Floor of a spraying drone's centre frame; a twin plate lies 40 mm above. Positions are x, y in mm from the centre, y forward.

- Four arms at 45° to x, in clamps 48 mm wide at radii 150 and 282.8. At both: M4 bolts 38 apart across the arm. At 150: one M4 on the axis. At 282.8: two M4, 38 apart along the arm.
- M3 screws: (±64, 90), (±64, −120), (±96, 0), (±102, −140), (1, −90), (49, −90).
- Tank: M4 screws through (±130, 162.1); M4 threads at (±123.7, −78.7).
- Pump: M4 threads at (±70, −141).
- Circuit board: M3 posts at (±32, ±43).
- A 64 mm filler pipe passes at (0, 171).
- Each arm lifts 120 N at radius 601; the tank pulls 200 N.
- As light as possible; pesticide mist; 200 a year.

Flat sheet is enough, because the two plates work as a pair. An arm presses its outer clamp up with 120 x 451 / 133 = 407 N. A rib's weakest section lies 97 mm inboard of that, where a window leaves about 37 mm of each rear rib. There this plate is pulled with 407 x 97 / 41.5 = 950 N, or 17 MPa in 1.5 mm 6061-T6.

The plate is laser-cut, with all holes in one setting. Four ribs taper from the middle to a 27 mm end radius at the outer clamps, following the falling load. Six windows lighten the middle, and one more each of the rear ribs. The front ribs stay whole, since the tank's front screws sit in them.

The front edge ends at y = 130, which leaves 9 mm to the filler pipe. Sheet this thin holds no useful M4 thread, so the tank's rear points and the pump's are 5.4 mm holes for clinch nuts. The board's posts clinch into 4.2 mm holes.

CAD program (CadQuery, mm):

```python
"""Lower plate."""

import math
import cadquery as cq

ARM_TURNS = (45, 135, 225, 315)
M3_CLEAR = 3.4
M4_CLEAR = 4.5
PLATE_T = 1.5
PLATE_W, PLATE_TAIL, PLATE_NOSE, PLATE_FILLET = 208, -186, 130, 16
RIB_ROOT, RIB_ROOT_W, RIB_END_R, RIB_WINDOW = 100, 108, 27, [(186, 0, 23), (241, 0, 14)]
LOWER_WINDOWS = [(0, 0, 44, 100), (-66, 0, 44, 110), (66, 0, 44, 110), (-34, -90, 52, 48), (0, 88, 96, 48), (0, -146, 100, 56)]
WINDOW_R, FLANK_POSTS = 10, [(-96, 0), (96, 0)]  # the posts keep the upper plate from buckling under full thrust
CLINCH_NUT_HOLE = 5.4
CLINCH_POST_HOLE = 4.2
CLAMP_BOLTS = 38
LEG_SPREAD = 200
CLAMP_STATIONS = (150, LEG_SPREAD * math.sqrt(2))
BELLY_POSTS = [(-102, -140), (102, -140)]
TANK_Y = 45
TANK_BOLT_R = 175
EAR_TURNS = (42, 138, 225, 315)
TANK_EARS = [(TANK_BOLT_R * math.cos(math.radians(a)), TANK_BOLT_R * math.sin(math.radians(a))) for a in EAR_TURNS]
TANK_BOLTS = [(x, y + TANK_Y) for x, y in TANK_EARS]
TANK_POSTS, TANK_NUTS = TANK_BOLTS[:2], TANK_BOLTS[2:]  # the front ears hang on both plates, the rear ones beside the inner clamps
BRACKET_BOLTS = [(x, -141) for x in (-70, 70)]  # beyond the pump's ends, so that pump and bracket come out through the belly
BATTERY_Y = -15
TRAY_SCREWS = [(x, BATTERY_Y + y) for x in (-64, 64) for y in (-105, 105)]
BOARD_SCREWS = [(x, y) for x in (-32, 32) for y in (-43, 43)]
MAIN_PITCH = 20
FUSE_Y = -90
FUSE_PITCH = 30
FUSE_X = (MAIN_PITCH + FUSE_PITCH) / 2
FUSE_SCREW_PITCH = 48
FUSE_SCREWS = [(FUSE_X + end * FUSE_SCREW_PITCH / 2, FUSE_Y) for end in (1, -1)]


def belt(circles):
    """What a band encloses that is drawn tight round two circles (x, y, radius) on the x axis."""
    (x, _, r), (u, _, s) = circles
    turn = math.acos((r - s) / (u - x))
    c, d = math.cos(turn), math.sin(turn)
    return (
        cq.Workplane("XY")
        .moveTo(x + r * c, -r * d)
        .lineTo(u + s * c, -s * d)
        .threePointArc((u + s, 0), (u + s * c, s * d))
        .lineTo(x + r * c, r * d)
        .threePointArc((x - r, 0), (x + r * c, -r * d))
        .close()
        .extrude(PLATE_T)
    )


def on_arms(points):
    """Points given along the x axis, repeated on every arm."""
    turns = [math.radians(turn) for turn in ARM_TURNS]
    return [(x * math.cos(a) - y * math.sin(a), x * math.sin(a) + y * math.cos(a)) for a in turns for x, y in points]


def centre_plate(windows, holes):
    """holes: a diameter with its places."""
    plate = cq.Workplane("XY").center(0, (PLATE_TAIL + PLATE_NOSE) / 2).rect(PLATE_W, PLATE_NOSE - PLATE_TAIL).extrude(PLATE_T)
    rib = belt([(RIB_ROOT, 0, RIB_ROOT_W / 2), (CLAMP_STATIONS[1], 0, RIB_END_R)])
    for turn in ARM_TURNS:
        plate = plate.union(rib.rotate((0, 0, 0), (0, 0, 1), turn))
    # the corners all lie on the rectangle's outline
    plate = plate.edges("|Z").filter(lambda e: abs(e.Center().x) < PLATE_W / 2 + 1).fillet(PLATE_FILLET / 4)

    for turn in ARM_TURNS[2:]:  # the front ribs carry the tank and stay whole
        plate = plate.cut(belt(RIB_WINDOW).rotate((0, 0, 0), (0, 0, 1), turn))
    for x, y, width, length in windows:
        window = cq.Workplane("XY").rect(width, length).extrude(PLATE_T).edges("|Z").fillet(WINDOW_R)
        plate = plate.cut(window.translate((x, y, 0)))
    for d, places in holes:
        plate = plate.cut(cq.Workplane("XY").pushPoints(places).circle(d / 2).extrude(PLATE_T))
    return plate


clamp_bolts = [(station, side * CLAMP_BOLTS / 2) for station in CLAMP_STATIONS for side in (-1, 1)]
clamp_bolts += [(CLAMP_STATIONS[1] + side * CLAMP_BOLTS / 2, 0) for side in (-1, 1)]
key_screws = [(CLAMP_STATIONS[0], 0)]
holes = [
    (M3_CLEAR, TRAY_SCREWS + FLANK_POSTS + FUSE_SCREWS + BELLY_POSTS),
    (M4_CLEAR, TANK_POSTS + on_arms(clamp_bolts + key_screws)),
    (CLINCH_POST_HOLE, BOARD_SCREWS),
    (CLINCH_NUT_HOLE, TANK_NUTS + BRACKET_BOLTS),
]

result = centre_plate(LOWER_WINDOWS, holes)
```
